A robot's encoders keep their turn count on two cells, and a plant electrician must change them without opening the main wiring box. The cells sit on a 110 x 52 board that comes out through a 114 x 56 window in a 4 mm plate, and the part wanted here closes that window and carries the board. From the window's centre the plate has M4 threads at ±62.5 and ±33.5. Nearby buttons leave 76 mm to one side of that centre, and screw heads 44 mm below it. The board is held at four points, 100 x 42 apart, 10 mm behind the closure. Dust and splashes must stay out (IP54). Quantity: 300 a year.

Board and cells weigh little, so sealing sets the shape. A flat piece of 3 mm S235, laser-cut, stays plain enough to seal on a 2 mm gasket squeezed to 1.6.

At 138 x 80 mm it overlaps the window by 12 mm all round, which gives the gasket its full width and stays clear of the buttons and screw heads. Four 4.5 mm holes on 125 x 67 meet the plate's threads. They run through the gasket strip, 5.5 mm outside the window's edge.

The board stands on four threaded studs welded to the back, so no screw passes through the lid inside the seal. Powder coating follows the welding. With four screws out, lid, board and cells come away together.

The model, in CadQuery:

```python
"""Battery lid."""

import cadquery as cq

CLEAR = {3: 3.4, 4: 4.5, 5: 5.5, 6: 6.6, 8: 9, 10: 11, 12: 13.5, 16: 17.5}                   # ISO 273 medium


def plus(a, b):
    return tuple(p + q for p, q in zip(a, b))


def grid_of(w, h):
    return [(i * w / 2, j * h / 2) for i, j in ((-1, -1), (1, -1), (1, 1), (-1, 1))]


BOARD_SIZE = (110, 52)
LID_WINDOW = plus(BOARD_SIZE, (4, 4))
LID_RIM = 12
LID_SCREWS = grid_of(LID_WINDOW[0] + LID_RIM - 1, LID_WINDOW[1] + LID_RIM - 1)
thickness = 3

result = (
    cq.Workplane("XY")
    .box(*plus(LID_WINDOW, (2 * LID_RIM, 2 * LID_RIM)), thickness, centered=(True, True, False))
    .edges("|Z")
    .fillet(6)
    .faces(">Z")
    .workplane(origin=(0, 0, thickness))
    .pushPoints(LID_SCREWS)
    .hole(CLEAR[4])
)
```
